Rear wall of a low white box that carries a 12 kg musical wheel on a table. The installation has a left and a right box, mirrored, and two of these walls are made a year.

- The box is 672 mm long, 360 mm deep and 151 mm high outside.
- Its top and two end boards are 12 mm thick and measure 352 mm from front to rear. They are glued to this wall, and their edges should hardly show from behind.
- Two cables, 6 and 4 mm thick, come in along the table, 45 mm from the box's inner end. They carry connectors up to 20 mm across, which stay inside the box. It must be possible to set the box down over cables already laid.
- The wall stands on the table and shares the wheel's weight.
- Indoors, painted white.

The wall is routed from 12 mm MDF, 672 by 151 mm, since it has to glue and paint well and carries little.

Along the top and both ends runs a rebate 12 mm wide and 8 mm deep. The neighbouring boards sit in it, which squares the box during gluing. The 4 mm left over covers their edges: 352 mm plus two such lips makes the 360 mm depth.

The cable opening is a notch in the bottom edge, 40 mm wide and 16 mm high with 8 mm corner radii. Because it is open below, the box comes down over the cables and no connector has to be threaded through. Both cables lie side by side in it with room to spare. There is a notch 45 mm from each end, so the same wall serves the left and the right box.

CAD program (build123d, mm):

```python
"""Plinth back. With a cable notch at either end, so that it serves both plinths.

It lies with its inner face up; the origin is the middle of its bottom edge, on the outer face, and y points to its top."""

from build123d import *

SIDES = (-1, 1)  # left, right
PLINTH_L, PLINTH_H = 672, 151
MDF = 12
REBATE = 8
NOTCH_U, NOTCH_W, NOTCH_H = 45, 40, 16


def along(side, u):
    """From the plinth's middle, for a place u from its inner end."""
    return side * (u - PLINTH_L / 2)


def make_plinth_front():
    with BuildPart() as board:
        Box(PLINTH_L, PLINTH_H, MDF, align=(Align.CENTER, Align.MIN, Align.MIN))
        with BuildSketch(Plane.XY.offset(MDF)):
            Rectangle(PLINTH_L, PLINTH_H, align=(Align.CENTER, Align.MIN))
            Rectangle(PLINTH_L - 2 * MDF, PLINTH_H - MDF, align=(Align.CENTER, Align.MIN), mode=Mode.SUBTRACT)
        extrude(amount=-REBATE, mode=Mode.SUBTRACT)
    return board.part


with BuildPart() as board:
    add(make_plinth_front())
    with BuildSketch():
        with Locations(*[(along(side, NOTCH_U), 0) for side in SIDES]):
            RectangleRounded(NOTCH_W, 2 * NOTCH_H, NOTCH_H / 2)
    extrude(amount=MDF, mode=Mode.SUBTRACT)

result = board.part
```
